This piece forms the floor and both end walls of a tracked fire robot's watertight hull, 120 a year. From the ground under the hull's middle (x aft, y right, z up), side plates close it at y ±189, a frame 524 long fits between the end walls with its top at z 132, and the lid ends flush with the rims at z 138. Equipment stands at z 39 on M4 points at (22 and 142, ±125 and ±161), (−117 and −95, ±147), (−78 and 6, 160), (−74 and 2, −160) and (12, −96 and −44), and on M3 points at (47 and 147, −70, 0 and 70); the rear wall takes two M16 sockets at y −152 and −120 and an M12 vent at y 120, all at z 109, and the floor may ground on a kerb with 610 N.

The hull must be watertight, so I want as few seams as possible. One blank of 3 mm S235, laser-cut and folded twice, gives floor and end walls without a weld between them, and it welds readily to the side plates.

The kerb sets the thickness. Take a strip 200 mm wide that spans the 378 mm between the sides: 610 × 378 / 4 = 58 N m on 200 × 3² / 6 = 300 mm³ gives 192 MPa, under the steel's 235.

The bends have an inside radius of 3 mm. The end walls stand 524 mm apart inside, to take the frame, and rise to z 138.

Eighteen 4 mm and six 3 mm holes take clinch studs, so equipment is fastened from inside with no loose screw through the floor. The three holes in the rear wall are 0.4 mm over their threads, at 16.4 and 12.4 mm. The stud holes are drilled once the hull is welded.

The model, in build123d:

```python
"""Hull tub."""

from math import atan2, cos, dist, pi, sin, sqrt, tan
from build123d import *

HULL_L, HULL_W, BELLY, DECK_Z = 530, 390, 36, 138
TUB_T = 3
TUB_R = 3
SIDE_T = 6
INNER_W = HULL_W - 2 * SIDE_T
FLOOR = BELLY + TUB_T
PANEL_PLAY = 0.4
BATTERY = (128, 260, 70)
BATTERY_X = -106
STRAP_T = 3
STRAP_PLAY = 1
STRAP_HALF = BATTERY[1] / 2 + STRAP_PLAY + STRAP_T
STRAP_BOLTS = [(x, s * (STRAP_HALF + 13)) for s in (-1, 1) for x in (-11, 11)]
DRIVE_AT, DRIVE_BOLTS = (82, 143), [(x, y) for x in (-60, 60) for y in (-18, 18)]
CONVERTER_AT, CONVERTER_BOLTS = (-36, 160), [(-42, 0), (42, 0)]
CONTACTOR_AT, CONTACTOR_BOLTS = (12, -70), [(0, -26), (0, 26)]
FUSE_AT, FUSE_BOLTS = (-36, -160), [(-38, 0), (38, 0)]
BOARD_AT = (97, 0)
BOARD_BOLTS = [(x, y) for x in (-50, 50) for y in (-70, 0, 70)]
REAR_Z, REAR_PORTS = 109, {"Charge socket": (-152, 16), "Battery gauge": (-120, 16), "Vent": (120, 12)}  # y and thread


def shifted(points, by):
    return [(x + by[0], y + by[1]) for x, y in points]


FLOOR_STUDS = [p for s in (-1, 1) for p in shifted(DRIVE_BOLTS, (DRIVE_AT[0], s * DRIVE_AT[1]))]
FLOOR_STUDS += shifted(CONVERTER_BOLTS, CONVERTER_AT) + shifted(CONTACTOR_BOLTS, CONTACTOR_AT) + shifted(FUSE_BOLTS, FUSE_AT)
STRAP_STUDS = shifted(STRAP_BOLTS, (BATTERY_X, 0))
BOARD_STUDS = shifted(BOARD_BOLTS, BOARD_AT)


def outline(points):
    """A face through the points. A third number is the radius of the arc that leads to that point, counter-clockwise if positive."""
    edges = []
    for a, b in zip(points[-1:] + points, points):
        chord = dist(a[:2], b[:2])
        if chord > 1e-6 and len(b) == 2:
            edges.append(Edge.make_line(a[:2], b))
        elif chord > 1e-6:
            bulge = (abs(b[2]) - sqrt(max(b[2] ** 2 - chord ** 2 / 4, 0))) / chord * (1 if b[2] > 0 else -1)
            crown = ((a[0] + b[0]) / 2 + bulge * (b[1] - a[1]), (a[1] + b[1]) / 2 - bulge * (b[0] - a[0]))
            edges.append(Edge.make_three_point_arc(a[:2], crown, b[:2]))
    face = Face(Wire(edges))
    return face if face.normal_at().Z > 0 else -face


def turn_at(a, b, c):
    """The angle through which a line from a over b to c turns left, in radians."""
    return (atan2(c[1] - b[1], c[0] - b[0]) - atan2(b[1] - a[1], b[0] - a[0]) + pi) % (2 * pi) - pi


def filleted(corners):
    """Points for outline() from corners whose third number is a fillet radius."""
    points = []
    for a, b, c in zip(corners[-1:] + corners, corners, corners[1:] + corners[:1]):
        if len(b) == 2:
            points.append(b)
            continue
        turn = turn_at(a, b, c)
        back = b[2] * tan(abs(turn) / 2)
        ends = [tuple(b[i] + (p[i] - b[i]) * back / dist(p[:2], b[:2]) for i in (0, 1)) for p in (a, c)]
        points += [ends[0], (*ends[1], b[2] if turn > 0 else -b[2])]
    return points


def backward(points):
    arcs = [p[2:] for p in points[1:]] + [()]
    return [(*p[:2], *(-r for r in arc)) for p, arc in zip(points, arcs)][::-1]


def half_section(outside, inside=None):
    """Half of a round piece, from its outer and inner lines of (radius, z)."""
    return Plane.XZ * outline(outside + backward(inside or [(0, outside[0][1]), (0, outside[-1][1])]))


def sheet_side(line, side, thickness, radius):
    """A folded sheet's face that lies side (0 or thickness) to the right of the line, with its bend radii."""
    corners = []
    for k, b in enumerate(line):
        a, c = line[max(k - 1, 0)], line[min(k + 1, len(line) - 1)]
        turn = turn_at(a, b, c) if 0 < k < len(line) - 1 else 0
        way = (atan2(b[1] - a[1], b[0] - a[0]) if k else atan2(c[1] - b[1], c[0] - b[0])) + turn / 2 - pi / 2
        at = (b[0] + side * cos(way) / cos(turn / 2), b[1] + side * sin(way) / cos(turn / 2))
        corners.append((*at, radius + (side if turn > 0 else thickness - side)) if turn else at)
    return filleted(corners)


def folded(line, thickness, radius):
    """The section of a folded sheet that lies to the right of the line."""
    return outline(sheet_side(line, 0, thickness, radius) + backward(sheet_side(line, thickness, thickness, radius)))


def facing(at, way):
    return Location(Plane(at, z_dir=way))


def at_height(points, z):
    return Locations(*[(x, y, z) for x, y in points])


def hole(d, depth, bore=None, sink=None):
    """A hole down from each location, with a counterbore (diameter, depth) or a 90 degree countersink."""
    mouth = [(d / 2, -bore[1]), (bore[0] / 2, -bore[1]), (bore[0] / 2, 0)] if bore else [(d / 2, (d - sink) / 2), (sink / 2, 0)] if sink else [(d / 2, 0)]
    add(Solid.revolve(half_section([(d / 2, -depth), *mouth]), 360, Axis.Z), mode=Mode.SUBTRACT)


TUB_LINE = [(HULL_L / 2, DECK_Z), (HULL_L / 2, BELLY), (-HULL_L / 2, BELLY), (-HULL_L / 2, DECK_Z)]

with BuildPart() as tub:
    extrude(Plane.XZ * folded(TUB_LINE, TUB_T, TUB_R), INNER_W / 2, both=True)
    for studs, d in ((FLOOR_STUDS + STRAP_STUDS, 4), (BOARD_STUDS, 3)):
        with at_height(studs, FLOOR):
            hole(d, TUB_T)
    for y, d in REAR_PORTS.values():
        with Locations(facing((HULL_L / 2, y, REAR_Z), (1, 0, 0))):
            hole(d + PANEL_PLAY, TUB_T)

result = tub.part
```
